This wheel releases a watch train step by step and pushes the balance through a pivoted fork. It has to stop and start five times a second under a torque of only about 0.001 N·mm.

Distances are from the wheel's axis.
- Pace: 600 turns an hour at 18,000 beats an hour, with two beats to a tooth.
- The fork's axis lies at 2.75 mm. Its two ruby pallets stand 30° to each side of the line of centres.
- A tooth locks on a pallet at a radius of 2.24 mm and leaves it at 2.30 mm. Each pallet spans 6.6°. At full lock the entry pallet's locking face leans about 8° from the radius, the exit pallet's about 24°.
- The pallets are 0.25 mm high, and the wheel runs at their mid-height.
- The wheel is pressed onto seven leaf stubs, 0.46 mm across and 0.15 mm long.
- Pocket radius 2.5 mm.
- 20,000 a year, with hardly any wear allowed at the tooth tips.

18,000/(2 × 600) gives 15 teeth, 24° apart.

Each tooth ends in a sloping face. It starts at the locking corner, at a radius of 2.24 mm, and rises to 2.30 mm over 3°, so that tooth and pallet share the push. In one beat the wheel turns 12°. The pallet uses 6.6° and the tooth 3°, which leaves 2.4° of free drop for safety.

The front of the tooth leans back about 24° from the radius. That is more than the entry pallet's 8°, so only the corner touches there. At full lock it just matches the exit pallet's 24°, so the tooth may lie flat on that ruby; check this on the first samples.

Mass costs swing here. The wheel is 0.15 mm thick, with four 0.32 mm spokes and a rim of the same width.

Hard 301 spring strip keeps the corners sharp without hardening, which could warp so thin a wheel. The blank is stamped with a plain rim, the 0.45 mm bore is shaved, and the teeth are cut true to it. Polishing, rather than tumbling, spares the corners.

The model, in FreeCAD:

```python
"""Escape wheel."""

from math import cos, radians, sin
import FreeCAD as App
import Part
from FreeCAD import Vector


def polar(r, angle):
    return Vector(r * cos(radians(angle)), r * sin(radians(angle)), 0)


THIN = 0.15
ESCAPE_BORE = 0.45
SPOKES = 4
SPOKE_W = 0.32
WHEEL_HUB_D = 1.6
ESCAPE_TEETH, LOCK_R, HEEL_R, ESCAPE_ROOT_R, CLUB, TOOTH_LEAN, TOOTH_FOOT = 15, 2.24, 2.3, 1.75, 3, 7.5, 7.5  # the last three in degrees


def crossings(r):
    """The windows between a wheel's spokes."""
    windows = Part.makeCylinder(r, THIN).cut(Part.makeCylinder(WHEEL_HUB_D / 2, THIN))
    spoke = Part.makeBox(2 * r, SPOKE_W, THIN, Vector(0, -SPOKE_W / 2, 0))
    for k in range(SPOKES):
        windows = windows.cut(spoke.rotated(Vector(0, 0, 0), Vector(0, 0, 1), 360 * k / SPOKES))
    upright = [e for e in windows.Edges if e.BoundBox.ZLength > THIN / 2]
    return windows.makeFillet(THIN / 2, upright)


tooth = [(ESCAPE_ROOT_R, TOOTH_LEAN), (LOCK_R, 0), (HEEL_R, CLUB), (ESCAPE_ROOT_R, TOOTH_LEAN + TOOTH_FOOT)]
points = [polar(r, a + 360 * k / ESCAPE_TEETH) for k in range(ESCAPE_TEETH) for r, a in tooth]
wheel = Part.Face(Part.makePolygon(points + points[:1])).extrude(Vector(0, 0, THIN))
wheel = wheel.cut(Part.makeCylinder(ESCAPE_BORE / 2, THIN))
wheel = wheel.cut(crossings(ESCAPE_ROOT_R - SPOKE_W))

result = wheel
Part.show(result)
```
